This neck joins a microscope's stand to its binocular head and encloses the light. From the stand's milled seat, z rises toward the user at 45°; x runs sideways, y square to both (mm).

- Seat: M5 threads, 9 deep, at x ±31, y 7; 2 mm dowels, standing out 5, at x ±47, y 7.
- Head: a flange 50 across bears at z 146 on a flush 1.5 mm cover plate. Its 29.96 spigot, to be centred, reaches down to z 138. Three M2.5 screws hold it at 20.5 radius (0°, 120°, 240° from x).
- Inside: a ring 39 across up to z 4, a tube 33 up to z 9, then 30 up to z 69.
- Above: the stage's edge passes at y 29, z 7, with a notch 102 wide.

Users lean on the eyepieces: 50 N straight down at z 282, y -31. Ethanol wipes; 3,000 a year.

A tapering shell with bosses inside suits die casting, and 3,000 a year pays for the die. A380 fills thin walls; paint protects it from ethanol.

The shell narrows from 99 mm at the foot to 84 mm at the top, which gives the core its draft. The crown, 28 mm above the axis, passes 1 mm under the stage's edge. The side walls grow from about 3.5 mm to 5 mm at the foot, to hold the 2.03 mm dowel holes.

Two M5 screws, 120 mm long, go down from the top through 10 mm wells and bear at z 112. Leaning tips the foot about its lower edge, 60 mm from the screws: 50 × cos 45° × (282 + 31 - 53) / 60 = 153 N for both.

The top is 6 mm thick, with a milled 30 mm bore that centres the spigot, three M2.5 threads, and a 1.5 mm recess for the cover plate.

CAD program (build123d, mm):

```python
"""Neck."""

from functools import cache
from math import cos, radians, sin, tan
from typing import NamedTuple
from build123d import *

Z = Vector(0, 0, 1)
CUT = Mode.SUBTRACT
COARSE_PITCH = {2: 0.4, 2.5: 0.45, 3: 0.5, 4: 0.7, 5: 0.8}
STOCK = 0.5


class Drill(NamedTuple):
    """A hole. With a pitch it is tapped to its depth, and the core hole goes three pitches further."""
    at: Vector
    along: Vector
    d: float
    depth: float
    pitch: float = 0
    sink: float = 0
    fit: bool = False
    flat: bool = False


def holes(places, along, d, depth, **how):
    return [Drill(Vector(p), along, d, depth, **how) for p in places]


def tapped(places, along, d, depth, pitch=None):
    return holes(places, along, d, depth, pitch=pitch or COARSE_PITCH[d])


def piloted(drills, further):
    """Reamed holes, with the drilled hole that runs on under each."""
    return [*drills, *(h._replace(d=round(h.d - 0.2, 1), depth=h.depth + further) for h in drills)]


def pairs(*places):
    """Each place on the right, and its mirror image on the left."""
    return [(way * x, *rest) for x, *rest in places for way in (1, -1)]


def polar(r, angle, *z):
    return (r * cos(radians(angle)), r * sin(radians(angle)), *z)


def level(places, z):
    return [(x, y, z) for x, y in places]


TIE_SCREWS, TIE_SEAT, NECK_DOWELS = pairs((31, 7)), 112, pairs((47, 7))
NECK_L, CAP_T = 146, 1.5
NECK_FOOT, NECK_TOP = (49.5, -6, -49, 24, 28), (42, 0, -28, 21, 26.3)  # half width, lower corner, belly, upper corner, crown
CHIN_FOOT, CHIN_TOP, CHIN_L = (47.7, -21, -52.8, 0, 2), (41.5, -24, -36, 0, 2), 125
CHIN_EDGE = [(-50, 122), (-11, 60, -23, 98), (-8, 0), (10, 0), (10, 135), (-50, 135)]
FLANGE_SCREWS = [polar(20.5, a) for a in (0, 120, 240)]


def outline(points, plane=Plane.XY, inset=0):
    """A face through points. (x, y, r) is a rounded corner; (x, y, xm, ym) is reached by an arc through (xm, ym)."""
    with BuildSketch() as sketch:
        with BuildLine():
            for a, b in zip(points, [*points[1:], points[0]]):
                ThreePointArc(a[:2], b[2:], b[:2]) if len(b) == 4 else Line(a[:2], b[:2])
        make_face()
        for x, y, r in (p for p in points if len(p) == 3):
            fillet(sketch.vertices().sort_by_distance((x, y))[0], r)
        if inset:
            offset(amount=-inset, kind=Kind.INTERSECTION)
    face = sketch.face()
    return plane * (face if face.normal_at().Z > 0 else -face)


def barrel(half, low, belly, high, crown, z=0, inset=0, r=6):
    """A section with straight sides and arched belly and crown."""
    with BuildSketch() as sketch:
        add(outline([(half - inset, high - inset), (inset - half, high - inset, 0, crown - inset), (inset - half, low + inset / 2), (half - inset, low + inset / 2, 0, belly + inset)]))
        fillet(sketch.vertices(), r)
    return Pos(0, 0, z) * sketch.face()


def prism(face, way, before=0):
    """The face swept along way, beginning that share of the way earlier."""
    return Solid.extrude(Pos(Vector(way) * -before) * face, Vector(way) * (1 + before))


def post(at, along, d, length, draft=1.0):
    """A boss of diameter d at its tip, which grows toward its root."""
    return Solid.make_cone(d / 2, d / 2 + length * tan(radians(draft)), length, Plane(at, z_dir=along))


def lug(at, along, toward, d, length, draft=1.0):
    """The same boss, tied to the wall that lies toward."""
    with BuildPart() as part:
        with BuildSketch(Plane(at, toward, along)):
            SlotCenterPoint((7, 0), (0, 0), d)
        extrude(amount=length, taper=-draft)
    return part.part


def rod(at, along, d, length):
    return Solid.make_cylinder(d / 2, length, Plane(at, z_dir=along))


def drill(drills):
    """Cuts the holes from the piece that is being built."""
    for h in drills:
        add(rod(h.at, h.along, h.d, h.depth), mode=CUT)
        if h.pitch:
            add(rod(h.at, h.along, round(h.d - h.pitch, 1), h.depth + 3 * h.pitch), mode=CUT)
        if h.sink:
            add(Solid.make_cone(h.sink / 2, h.d / 2, (h.sink - h.d) / 2, Plane(h.at, z_dir=h.along)), mode=CUT)


def shifted(points, dy=0, dz=0):
    return [(p[0] + dy, p[1] + dz, *((p[2] + dy, p[3] + dz) if len(p) == 4 else p[2:])) for p in points]


def chin(start, inset=0):
    with BuildPart() as part:
        loft([barrel(*CHIN_FOOT, start, inset, 2), barrel(*CHIN_TOP, CHIN_L, inset, 2)], ruled=True)
        add(prism(outline(shifted(CHIN_EDGE, -0.3 * inset, -inset), Plane.YZ), (60, 0, 0), 1), mode=CUT)
    return part.part


def neck_room(share=1.0):
    wall, start = 3.5 * share, -2 - STOCK
    with BuildPart() as part:
        loft([barrel(48, -14, *NECK_FOOT[2:], start, wall), barrel(*NECK_TOP, NECK_L - CAP_T - 6 * share, wall - 0.3)], ruled=True)
        add(chin(start, wall + 0.5))
    return part.part


@cache
def neck_casting():
    with BuildPart() as part:
        add(chin(-STOCK))
        loft([barrel(*NECK_FOOT, -STOCK), barrel(*NECK_TOP, NECK_L)], ruled=True)
        with BuildPart(mode=CUT):
            add(neck_room())
            add([lug((x, y, TIE_SEAT - 4), Z, (x, 0, 0), 14, 36, 1) for x, y in TIE_SCREWS], mode=CUT)
        add([post((0, 0, NECK_L), -Z, 28.5, 10, 2), *(post((*at, TIE_SEAT + STOCK), Z, 7.8, 35, 1.2) for at in TIE_SCREWS)], mode=CUT)
    return part.part


NECK_WELLS = holes(level(TIE_SCREWS, NECK_L), -Z, 10, NECK_L - TIE_SEAT, flat=True)
NECK_HOLES = holes(level(TIE_SCREWS, TIE_SEAT), -Z, 5.5, 4) + tapped(level(FLANGE_SCREWS, NECK_L - CAP_T), -Z, 2.5, 7)
NECK_FOOT_HOLES = holes(level(NECK_DOWELS, 0), Z, 2.03, 6, fit=True)

with BuildPart() as part:
    add(neck_casting())
    split(bisect_by=Plane.XY)
    extrude(barrel(*NECK_TOP, NECK_L, 2.2), -CAP_T, mode=CUT)
    add(rod((0, 0, NECK_L), -Z, 30, 10), mode=CUT)
    drill(NECK_WELLS + NECK_HOLES + piloted(NECK_FOOT_HOLES, 1.2))

result = part.part
```
